Please design the tube that covers the screw of a linear actuator and holds its rod guide. The datum is its rear end, which stands on the floor of a steel flange's socket, 51.2 mm in diameter and 6 mm deep. A fixed nose, 44.4 mm across, reaches in to 14.3 mm. From there to 122.3 mm a greased bronze disc of 44.8 mm slides along the bore and must be guided closely.

The plastic guide, 48.08 mm across and 18 mm long, presses in from the front with its back at 131 mm. A steel washer, 47.8 mm across and 1.5 mm thick, lies on its front. Both must stay in for good against 50 N outward. The guide also pushes sideways with up to 250 N. The rod's axial load goes elsewhere. Nothing may reach past 158 mm. Outdoor use, 20,000 a year.

A 45 mm bore gives the disc 0.2 mm of play. Drawn tube can be ordered to that bore (H11), so the long sliding surface is never cut; only the ends and the mouth are turned.

The outside is 51 mm, which slips into the socket and leaves a full 3 mm wall for a fillet weld to the flange. S355 welds well, and the side load is small for this section.

At 131 mm the bore steps up to 48 mm. The step stops the guide, whose 0.08 mm of oversize holds it tight. The wall there is 1.5 mm, thin enough to roll inward once guide and washer are in. The rolled lip closes to 44 mm and covers the washer by 1.9 mm all round, with no screws or ring. The tube ends at 152 mm.

CAD program (OpenSCAD, mm):

```openscad
// Cover tube. Its lip is rolled over the end washer.

$fn = 96;

CLOSED = 262.3;
CHAMFER = 0.5;
GASKET_SEAT = 0.8;
FACE_AT = 83.5;
PAD = 1;
TUBE_D = 51;
TUBE_END_AT = CLOSED - 22;
LIP_R = 2;
SOCKET_FLOOR = 3;
FLANGE_AT = FACE_AT + PAD + GASKET_SEAT;
TUBE_AT = FLANGE_AT + SOCKET_FLOOR;
TUBE_LENGTH = TUBE_END_AT - TUBE_AT;
TUBE_BORE = 45;
MOUTH_D = 48;
LIP_T = 1.5;
LIP_BORE = 44;
END_WASHER_T = 1.5;
GUIDE_L = 18;
GUIDE_AT = TUBE_END_AT - LIP_T - END_WASHER_T - GUIDE_L;

// The half section of the cover tube, as (radius, z).
module half_section() {
    mouth = GUIDE_AT - TUBE_AT;
    polygon(concat(
        [
            [TUBE_BORE / 2, CHAMFER],
            [TUBE_BORE / 2 + CHAMFER, 0],
            [TUBE_D / 2 - CHAMFER, 0],
            [TUBE_D / 2, CHAMFER]
        ],
        // the rolled outer edge of the lip
        [for (a = [0 : 360 / $fn : 90])
            [TUBE_D / 2 - LIP_R + LIP_R * cos(a), TUBE_LENGTH - LIP_R + LIP_R * sin(a)]],
        [
            [LIP_BORE / 2, TUBE_LENGTH],
            [LIP_BORE / 2, TUBE_LENGTH - LIP_T],
            [MOUTH_D / 2, TUBE_LENGTH - LIP_T],
            [MOUTH_D / 2, mouth],
            [TUBE_BORE / 2, mouth]
        ]
    ));
}

module tube() {
    rotate_extrude() half_section();
}

tube();
```
